The front ends of two track frames on a tractor model must move in opposition: one up, one down. This bar links them. Datum is its pivot, a lengthwise M6 screw.
- Nose: 25 mm wide, with a slot open below and an arched roof, 6.75 mm in radius, peaking 9.1 mm above the pivot. A flat pad lies 5 mm behind the bar's middle plane. A spring washer, 3.2 mm free and 40 N/mm, sits in front on a floor 7 mm ahead, and should press with about 50 N.
- Swing: 9° each way, stopped by the roof.
- Ends: lengthwise M6 pins, always 69 mm to each side of the centre plane, between lugs 10 mm apart. The frames pivot 83 mm behind them, so the lugs tilt by up to 9°, and a dropping frame's front lug leans in under the bar.

Load is 20 N at a pin. Indoors; 100 a year.

The washer sets the thickness. A 10 mm bar against the rear pad leaves 2 mm for it, so it presses with 1.2 x 40 = 48 N. The height is 12 mm. At 9° the bar's chamfered top edges meet the arched roof, which makes the stop.

It is printed lying in PETG, solid, so that the layers run along it. At the pivot hole 20 N x 69 mm = 1.4 N m gives about 8 MPa.

Toward the ends the bar tapers from 10 to 7 mm, to leave 1.5 mm on each side between the lugs. There its underside narrows further, to 4 mm, because that is where the front lug of a dropping frame leans in.

The pins keep their distance from the centre plane, so at 9° they sit 69/cos 9° - 69 = 0.9 mm further out along the bar. The eyes are therefore slots, 9 mm long and 7.4 mm high. The pivot hole is a plain 6.4 mm.

The model, in CadQuery:

```python
"""Equalizer bar. Its pin runs along x through the origin."""

import cadquery as cq

LEFT, RIGHT = 1, -1
SIDES = (LEFT, RIGHT)
LEAD_IN = 0.5
M6_CLEAR = 6.4
NOSE_Y = 12.5
LUG_R = 6.5
BAR_PIN_Y = 69
BAR_T, BAR_END_T, BAR_H, BAR_EDGE, BAR_EYE = 10, 7, 12, 1.5, (9, 7.4)
BAR_END_Y = BAR_PIN_Y - 2 * LUG_R

# the ends are thinner, to twist between the lugs
taper = [(BAR_T / 2, NOSE_Y), (BAR_END_T / 2, BAR_END_Y), (BAR_END_T / 2, BAR_PIN_Y + BAR_H)]
half = [*taper, *[(-x, y) for x, y in reversed(taper)]]
bar = (
    cq.Workplane("XY", origin=(0, 0, -BAR_H / 2))
    .polyline([*half, *[(-x, -y) for x, y in half]])
    .close()
    .extrude(BAR_H)
    .edges("(not |Z) and (not |X)")
    .chamfer(BAR_EDGE)
)
bar = bar.intersect(
    cq.Workplane("XY")
    .box(2 * BAR_T, 2 * BAR_PIN_Y + BAR_H + 1, BAR_H)
    .edges("|X")
    .fillet(BAR_H / 3)
)

# the ends narrow downward: as a beam drops, its front lug swings back and leans in under the bar
shoulder, keel = (BAR_END_T / 2, BAR_H / 2 - BAR_EDGE), (BAR_END_T / 2 - BAR_EDGE, -BAR_H / 2)
for side in SIDES:
    wedge = (
        cq.Workplane("XZ")
        .workplane(offset=side * BAR_END_Y)
        .polyline([shoulder, keel, (BAR_T / 2, -BAR_H / 2)])
        .close()
        .extrude(side * BAR_PIN_Y)
    )
    bar = bar.cut(wedge).cut(wedge.mirror("YZ"))

# pin hole, with a lead-in at each end
bar = bar.cut(cq.Workplane("YZ").circle(M6_CLEAR / 2).extrude(BAR_T, both=True))
bar = bar.faces("<X or >X").edges("%CIRCLE").chamfer(LEAD_IN)

# bar and beams swing in different planes, so the eyes are loose
bar = bar.cut(
    cq.Workplane("YZ")
    .pushPoints([(BAR_PIN_Y, 0), (-BAR_PIN_Y, 0)])
    .slot2D(*BAR_EYE)
    .extrude(BAR_T, both=True)
)

result = bar
```
